Two optics drawers sit side by side in a laser gun under one lid. The lid belongs to the window's drawer and comes off with it; the lens's drawer stays. This seal keeps dust out of both pockets. Distances from the well's rear edge.

- Well in the body: 23.9 long, 30.4 wide, corner radius 3.2.
- Gap between the well's floor and the closed lid: 0.7 mm.
- Lens pocket: 3.15 to 11.25, 24.1 wide, its drawer flush with the well's floor.
- Window drawer, passing through to the lid: 13.2 to 21.2, 24 wide.
- The lid is held by one hand-tightened screw, so it can't press hard.
- 400 a year, and spares.

One thumb screw has to squeeze the whole seal, so it must be soft: closed-cell foam, which gives easily and doesn't let dust through. At 1 mm thick it is pressed to 0.7, or by 30 %, which also takes up small errors in the lid.

The shape is a plate with one opening. The closed part lies over the lens's drawer, and the opening, 0.3 mm larger all round than the window's drawer, lets that drawer pass without dragging the foam out. The outline is 23.5 × 30 mm, 0.2 mm inside the well.

A laser cuts it from sheet with no tool. With the lid off nothing presses on it: it then keeps falling dust from the lens's pocket but doesn't seal it.

The part in OpenSCAD (millimetres):

```openscad
// Lid gasket. Drawn free. It stays in its well, over the lens's drawer, while the window is changed.
// x = 0 lies 38.8 behind the well's rear edge, y = 0 on the middle of its width, z = 0 on its floor.

$fn = 96;

DRAWERS_X = [42, 52];
DRAWER_W = 8;
DRAWER_HALF = 12;
DRAWER_CORNERS = [3, 3.9];
LID_X = [39, 74];
LID_HALF = 15;
LID_GASKET_END = 62.5;
LID_GASKET_T = 1;

eps = 0.01;

// A rectangle from xs[0] to xs[1] and ys[0] to ys[1], its corners rounded alike.
module outline(xs, ys, corner) {
    offset(r = corner)
        translate([xs[0] + corner, ys[0] + corner])
            square([xs[1] - xs[0] - 2 * corner, ys[1] - ys[0] - 2 * corner]);
}

// Seen from the gun's top.
module drawer_outline(x, corner, grow = 0) {
    half = DRAWER_HALF + grow;
    outline([x - grow, x + DRAWER_W + grow], [-half, half], corner + grow);
}

module gasket() {
    difference() {
        linear_extrude(LID_GASKET_T)
            outline([LID_X[0], LID_GASKET_END], [-LID_HALF, LID_HALF], 3);
        translate([0, 0, -eps])
            linear_extrude(LID_GASKET_T + 2 * eps)
                drawer_outline(DRAWERS_X[1], DRAWER_CORNERS[0], 0.3);
    }
}

gasket();
```
